The back of a small locker door, an aluminium tray, must be closed so that 100 N on its free edge doesn't twist it, since a stay holds it at one end only. From the hinge axis and mid-height, the skin's inside lies 9.5 mm in front and the tray's rim 9 mm behind, the free-edge wall's inside is at 162.3 mm and the end walls' insides at ±132.5 mm; a hinge spring fills 6 mm round the axis and sends a leg along the skin 24 mm below mid-height, and a stay's slider with an 8.4 mm head runs inside an end wall, on the axis line, from 66 to 148 mm. A 2 mm striker with a head 18 mm high passes out through the back at 147 mm, the back carries a stick-on seal, and 160 doors a year work outdoors.

A second, shallow tray set into the first makes a closed box, which is far stiffer in twist than an open one. Stress is low, so 0.8 mm aluminium sheet is enough. It is laser cut and folded, and its flat back lies flush with the door's rim as a face for the seal.

Three flanges are 13 mm deep and are bonded inside the tray's walls with a gap of 0.15 mm. The fourth stands 6.5 mm from the hinge axis, just clear of the spring. It has no wall to lie on, so it runs 18.35 mm deep to the skin and is bonded there. A 10 mm notch in its edge bridges the spring's leg.

From 62 mm outward the end flanges are cut back to 4.5 mm deep, which clears the slider's head. A slot of 2.2 × 19 mm lets the striker's head through. The corners are relieved so that the four folds don't meet.

The model, in CadQuery:

```python
"""Narrow door liner."""

import math
import cadquery as cq

BOND_LINE = 0.15
DECK_T = 2
NARROW_BAY = 182
WIDE_BAY = 336
SLOT_PLAY = 0.2
DOOR_H, DOOR_T, DOOR_DEPTH, DOOR_GAP, DOOR_SWING = 268, 1.5, 20, 3, 100
HINGE_HEEL = 11.2
HINGE_INSET = 11
DOOR_BACK = DOOR_DEPTH - HINGE_INSET
DOOR_LINER_T, DOOR_LINER_X, DOOR_LINER_FLANGE = 0.8, 6.5, 13  # it closes the door to a box
SPRING_LEG_Z = 24
STAYS = {NARROW_BAY: (50, 90), WIDE_BAY: (100, 180)}
STAY_FLANGE = (8.4, 1.2)
STAY_PLAY = 0.3
STRIKER_T = 2
STRIKER_FROM_EDGE = 19.5
STRIKER_HEAD = (7, 18)


def cos(a):
    return math.cos(math.radians(a))


def sin(a):
    return math.sin(math.radians(a))


def block(x0, x1, y0, y1, z0, z1):
    return cq.Workplane(origin=(x0, y0, z0)).box(x1 - x0, y1 - y0, z1 - z0, centered=False)


def folded(workplane, left, right, left_foot, right_foot, back, t, amount):
    """Sheet folded to a channel with its web at the back; the inside radius of its bends is its thickness."""
    return (
        workplane
        .moveTo(left, left_foot)
        .lineTo(left, back - 2 * t)
        .tangentArcPoint((2 * t, 2 * t))
        .lineTo(right - 2 * t, back)
        .tangentArcPoint((2 * t, -2 * t))
        .lineTo(right, right_foot)
        .lineTo(right - t, right_foot)
        .lineTo(right - t, back - 2 * t)
        .tangentArcPoint((-t, t))
        .lineTo(left + 2 * t, back - t)
        .tangentArcPoint((-t, -t))
        .lineTo(left + t, left_foot)
        .close()
        .extrude(amount)
    )


def hinge_x(column):
    return column[0] + DECK_T / 2 + DOOR_GAP + HINGE_HEEL


def slider_x(bay, swing):
    """How far from the hinge the stay's slider lies in a door that has swung so far."""
    foot, length = STAYS[bay]
    return foot * cos(swing) + math.sqrt(length ** 2 - (foot * sin(swing)) ** 2)


def door_edge(bay):
    """How far a door's free edge lies from its hinge."""
    return bay - DECK_T - 2 * DOOR_GAP - HINGE_HEEL + 1


def striker_x(bay):
    return bay - STRIKER_FROM_EDGE - hinge_x((0, bay))


def liner_outline(bay):
    """Both ends of a door's liner along x, and half its height."""
    return DOOR_LINER_X, door_edge(bay) - DOOR_T - BOND_LINE, DOOR_H / 2 - DOOR_T - BOND_LINE


bay = NARROW_BAY

t, (x0, x1, top) = DOOR_LINER_T, liner_outline(bay)
edge, skin, relief = DOOR_BACK - DOOR_LINER_FLANGE, DOOR_T + BOND_LINE - HINGE_INSET, 2 * t + 1
room = STAY_FLANGE[0] / 2 + STAY_PLAY  # for the stay's slider

flanges = folded(
    cq.Workplane("ZY", origin=(x1 - relief, 0, 0)),
    -top, top, edge, edge, DOOR_BACK, t, x1 - x0 - 2 * relief,
)
sides = folded(
    cq.Workplane("XY", origin=(0, 0, relief - top)),
    x0, x1, skin, edge, DOOR_BACK, t, 2 * (top - relief),
)
striker_slot = cq.Workplane(origin=(striker_x(bay), DOOR_BACK - t / 2, 0)).box(
    STRIKER_T + SLOT_PLAY, 2 * t, STRIKER_HEAD[1] + 1
)

result = (
    flanges
    .union(sides)
    .cut(block(x0 - 1, x0 + relief, skin, edge, -SPRING_LEG_Z - 5, 5 - SPRING_LEG_Z))
    .cut(block(slider_x(bay, DOOR_SWING) - room, x1 - relief, edge, room, -top, top))
    .cut(striker_slot)
)
```
